The scanner's electronics ride round the pipe on a carriage and need an IP65 housing, −20 to 50 °C. Datum: the top of the carriage's deck, x along the pipe, y across.

- Deck: 140 mm wide in y, M5 threads at (±65, ±60). Beside it the wheel drives can rise level with its top. At x = −97 to −89 a side plate of the frame, 148 mm wide in y, stands 2.6 mm above it.
- Inside: an electronics plate, 102 × 224 mm, screws at (±46, −128) and (±46, 72), 24 mm high plus leads; a radio 110 × 28 × 24 mm, screws at (±50, 128.5).
- In the walls: seven M12 sockets, a 12 mm button, a 16 mm emergency stop, three 8 mm lamps, an antenna socket, an 8 mm vent.
- On top: a flat screwed lid with two batteries, outer faces 354 mm apart.
- Four battery straps fix to the box's two ends in y, at x = ±81, with M4 screws 36 and 56 mm up.

About 4 kg rests on the box, in every attitude. 20 a year.

Twenty boxes a year do not pay for a mould, and so many bosses and holes would be slow to weld or mill. The box is printed in PA12, then sealed and painted, because printed nylon is slightly porous.

It measures 196 × 368 × 60 mm with 2.5 mm walls. Sockets get 4 mm of wall, where their nuts pull. Four round pads lift the underside 3 mm off the deck, so it clears the wheel drives at their highest, and the frame's side plate by 0.4 mm. Two ribs across the floor join the deck screws and spread the load of lid and batteries.

The rim is 13.5 mm wide and carries a gasket groove, 3.5 mm wide and 2 mm deep. The lid closes hard on the rim, so the squeeze does not depend on how tight the screws are. Fourteen M4 inserts hold the lid, outside the groove, so no screw hole leaks inwards. The strap screws go into blind bosses for the same reason. The four deck screws do pass through the floor inside the gasket, so each needs a bonded sealing washer, M5 and 12 mm across, under its head.

CAD program (build123d, mm):

```python
"""Control box. The origin lies midway between the deck screws on the box's underside, 3 mm above the top of the deck."""

from build123d import *

def corners(x, y):
    return [(-x, -y), (x, -y), (x, y), (-x, y)]


CLEAR = {3: 3.4, 4: 4.5, 5: 5.5, 6: 6.6, 8: 9.0}
DECK_DROP = 3
GASKET_SEAT = 2
GROOVE_W = 3.5
BOX_L = 196
BOX_W = 368
BOX_H = 60
BOX_CHAMFER = (14, 27)
WALL = 2.5
BOX_RIM = 13
BOX_GROOVE = 8.5
BOX_SIDE_SCREWS, BOX_END_SCREWS = [(x, y) for x in (-93.5, 93.5) for y in range(-120, 121, 60)], corners(64, 179.5)
BOX_SCREWS = BOX_SIDE_SCREWS + BOX_END_SCREWS
PACK_SCREWS, BOX_RIB = corners(65, 60), (12, 8.5)
STRAP_X = 81
SHOE_SCREWS = (33, 53)
PANEL_Z, BUTTON_X, LAMP_X, SMA_X = 46, 6, (-18, 25, 45), 5
STOP_D = 16
STOP_NUT = (19, 3)
VENT_D = 8
SOCKET_D, SMA_D, SOCKET_WALL, SOCKET_PLAY = 12, 6, 4, 0.3  # M12 x 1 and M6 x 0.75 panel threads
CHASSIS_SCREWS = corners(100, 46)
CHASSIS_Y = -28
CHASSIS_Z = 9
RADIO_Y = 122
RADIO_SCREWS = [(-50, 6.5), (50, 6.5)]
LAMP_D = 8
UP, DOWN = (Align.CENTER, Align.CENTER, Align.MIN), (Align.CENTER, Align.CENTER, Align.MAX)
CUT = Mode.SUBTRACT
X, Y, Z = Vector(1, 0, 0), Vector(0, 1, 0), Vector(0, 0, 1)


def on(origin, normal, x_dir=None):
    """A place on a face: z points out of it."""
    return Location(Plane(origin=origin, x_dir=x_dir, z_dir=normal))


def level(points, z):
    return [Pos(x, y, z) for x, y in points]


def drilled(d, depth):
    Cylinder(d / 2, depth, align=DOWN, mode=CUT)


def block(x, y, z, mode=Mode.ADD):
    """A box between pairs of coordinates."""
    with Locations((sum(x) / 2, sum(y) / 2, sum(z) / 2)):
        Box(abs(x[1] - x[0]), abs(y[1] - y[0]), abs(z[1] - z[0]), mode=mode)


def outline(points, plane=Plane.XY):
    """A sketch through corners (x, y) or (x, y, radius)."""
    with BuildSketch(plane) as sketch:
        Polygon(*[p[:2] for p in points], align=None)
        for p in points:
            if len(p) > 2:
                fillet(sketch.vertices().sort_by_distance((*p[:2], 0))[0], p[2])
    return sketch.sketch


def pad(length, width, radius, z=0, centre=(0, 0)):
    with BuildSketch(Plane.XY.offset(z)) as sketch:
        with Locations(centre):
            RectangleRounded(length, width, radius)
    return sketch.sketch


FRONT = -BOX_W / 2
BOX_SLOPE = Vector(0, -BOX_CHAMFER[1], -BOX_CHAMFER[0]).normalized()
BOX_PORTS = {  # z points out of the wall, x the way that an elbow plug faces
    "front encoder": on((-34, FRONT, PANEL_Z), -Y, -Z), "rear encoder": on((-34, -FRONT, PANEL_Z), Y, -Z),
    "front motor": on((-BOX_L / 2, -40, 32), -X, -Y), "rear motor": on((-BOX_L / 2, 40, 32), -X, Y),
    "front battery": on((-BOX_L / 2, -95, 44), -X, -Y), "rear battery": on((-BOX_L / 2, 95, 44), -X, Y),
    "detector": on((BOX_L / 2, -40, 44), X, Z)}
BOX_POWER = on((BUTTON_X, FRONT, PANEL_Z), -Y)
BOX_STOP, BOX_VENT = on((20, -FRONT, 43.5), Y), on((BOX_L / 2, 40, 32), X)
BOX_LAMPS = [on((x, FRONT, PANEL_Z), -Y) for x in LAMP_X]
BOX_SMA = on((SMA_X, FRONT + BOX_CHAMFER[0] / 2, BOX_CHAMFER[1] / 2), BOX_SLOPE, -X)
BOX_CHASSIS = Pos(0, CHASSIS_Y, CHASSIS_Z) * Rot(0, 0, 90)
SHOE_HOLES = [on((x, side * BOX_W / 2, z), side * Y) for side in (-1, 1) for x in (-STRAP_X, STRAP_X) for z in SHOE_SCREWS]


def box_side(inset):
    y, (cut, rise) = BOX_W / 2 - inset, BOX_CHAMFER
    return outline([(-y + cut, inset, 6), (y - cut, inset, 6), (y, rise + inset / 4, 20), (y, BOX_H), (-y, BOX_H), (-y, rise + inset / 4, 20)], Plane.YZ)


BOX_SEAL = (BOX_L - 2 * BOX_GROOVE, BOX_W - 2 * BOX_GROOVE)


def seal_ring(size, z, margin=0, centre=(0, 0)):
    """A gasket's groove, or with a margin the gasket."""
    with BuildSketch(Plane.XY.offset(z)) as seal:
        with Locations(centre):
            for inset, mode in ((margin, Mode.ADD), (GROOVE_W - margin, CUT)):
                RectangleRounded(size[0] - 2 * inset, size[1] - 2 * inset, 8 - inset, mode=mode)
    return seal.sketch


def stop_seat(place):
    with Locations(place):
        Cylinder(STOP_NUT[0] / 2 + 2, SOCKET_WALL, align=DOWN)
        drilled(STOP_D + SOCKET_PLAY, SOCKET_WALL)


with BuildPart() as box:
    extrude(box_side(0), BOX_L / 2, both=True)
    extrude(box_side(WALL), BOX_L / 2 - WALL, both=True, mode=CUT)
    block((-BOX_L / 2, BOX_L / 2), (FRONT, -FRONT), (BOX_H - 4, BOX_H))
    extrude(pad(BOX_L - 2 * BOX_RIM - 1, BOX_W - 2 * BOX_RIM - 1, 4, BOX_H - 4), 4, mode=CUT)
    for screws, boss in ((BOX_SIDE_SCREWS, (9, 11)), (BOX_END_SCREWS, (11, 9))):
        with Locations(*level(screws, BOX_H)):
            Box(*boss, 14, align=DOWN)
    with Locations(*BOX_PORTS.values(), BOX_POWER):
        Cylinder(9.5, SOCKET_WALL, align=DOWN)
    with Locations(BOX_SMA):
        Cylinder(6, SOCKET_WALL, align=DOWN)
    with Locations(*SHOE_HOLES):
        Cylinder(5.5, 12, align=DOWN)
        drilled(5, 10)
    with Locations(*[(0, y, 0) for _, y in PACK_SCREWS[1:3]]):
        Box(BOX_L, *BOX_RIB, align=UP)
    with Locations(*level(PACK_SCREWS, 0)):
        Cylinder(9, DECK_DROP, align=DOWN)
    with Locations(*[BOX_CHASSIS * Pos(p) for p in CHASSIS_SCREWS], *[Pos(x, RADIO_Y + y, CHASSIS_Z) for x, y in RADIO_SCREWS]):
        Cylinder(4.5, CHASSIS_Z, align=DOWN)
        drilled(2.7, CHASSIS_Z - 0.9)
    with Locations(*level(PACK_SCREWS, BOX_RIB[1])):
        drilled(CLEAR[5] + 0.3, BOX_RIB[1] + DECK_DROP)
    with Locations(*level(BOX_SCREWS, BOX_H)):
        drilled(5, 10)
    with Locations(*BOX_PORTS.values(), BOX_POWER):
        drilled(SOCKET_D + SOCKET_PLAY, SOCKET_WALL)
    with Locations(BOX_SMA):
        drilled(SMA_D + SOCKET_PLAY, SOCKET_WALL)
    with Locations(*BOX_LAMPS):
        drilled(LAMP_D + SOCKET_PLAY, WALL)
    with Locations(BOX_VENT):
        drilled(VENT_D, WALL)
    stop_seat(BOX_STOP)
    extrude(seal_ring(BOX_SEAL, BOX_H), -GASKET_SEAT, mode=CUT)

result = box.part
```
